A vibration isolation table is open in front for the knees, so each front leg is held only by bars running back to the rear leg; this is the lower one on each side, 300 a year. It fills the 508 mm between the legs, and takes at each end an angle bracket 84 mm high with two M10 bolts 28 mm in from the bar's outer face, while on its inboard face, 46 mm from the outer one, a diagonal brace with a tab 88 mm high is drawn up 208 mm from the rear end, against a clamp plate 82 mm high behind that face, with a land 65 mm high flush with it. Bolts and nuts are tightened from inside the bar, someone leaning on the table puts 150 N sideways on its front end, and a shelf loaded with 250 N rests partly on its top.

A lipped channel, open toward the middle of the table, gives a spanner access to the end bolts and the brace's nuts. It is laser cut from 3 mm S235 and folded at an inner radius of 3 mm, the lips before the flanges.

The section is 98 x 46 mm. Its height backs the 88 mm tab, and its flat top flange carries the shelf's edge. The 16 mm lips leave an opening of 66 mm: the clamp plate's 65 mm land fits with 0.5 mm at each side, and the plate overlaps each lip by 8 mm from behind, clear of the bends.

The lips also stiffen the open edge against the sideways push. At the rear end, 150 N x 508 mm = 76 N m on a section modulus of about 5.7 cm³ stays under 15 MPa.

Brackets and clamp plate are welded on, so the bar needs no holes.

The model, in build123d:

```python
"""Lower side bar."""

import math
from build123d import *

CLEAR = {3: 3.4, 4: 4.5, 5: 5.5, 6: 6.6, 8: 9, 10: 11}  # clearance holes by thread
LEG = 156
LEG_Y = 332
SHEET = 3
BAR_H = 98
BAR_W = 46
BAR_LIP = 16
SIDE_BAR_L = 2 * LEG_Y - LEG


def folded(points, t):
    """Section of a sheet t thick along a middle line, bent at an inner radius of t."""
    line = [Vector(p) for p in points]
    ways = [(b - a).normalized() for a, b in zip(line, line[1:])]
    lefts = [Vector(-w.Y, w.X) for w in ways]
    with BuildSketch(mode=Mode.PRIVATE) as section:
        with BuildLine():
            for side in (t / 2, -t / 2):
                start = line[0] + lefts[0] * side
                for corner, a, b in zip(line[1:], lefts, lefts[1:]):
                    radius = math.copysign(1.5 * t, a.cross(b).Z)
                    centre = corner + (a + b) * radius / (1 + a.dot(b))
                    arc = [centre + left * (side - radius) for left in (a, (a + b).normalized(), b)]
                    Line(start, arc[0])
                    ThreePointArc(*arc)
                    start = arc[2]
                Line(start, line[-1] + lefts[-1] * side)
            for end in (0, -1):
                Line(line[end] + lefts[end] * t / 2, line[end] - lefts[end] * t / 2)
        make_face()
    return section.sketch


length = SIDE_BAR_L
screws = []
screws_in = BAR_W / 2

y0, y1, z, lip = SHEET / 2, BAR_W - SHEET / 2, (BAR_H - SHEET) / 2, BAR_H / 2 - BAR_LIP
with BuildPart() as bar:
    with BuildSketch(Plane.YZ):
        add(folded([(y1, lip), (y1, z), (y0, z), (y0, -z), (y1, -z), (y1, -lip)], SHEET))
    extrude(amount=length / 2, both=True)
    for x in screws:
        with Locations((x, screws_in, BAR_H / 2)):
            Hole(CLEAR[4] / 2, SHEET)

result = bar.part
```
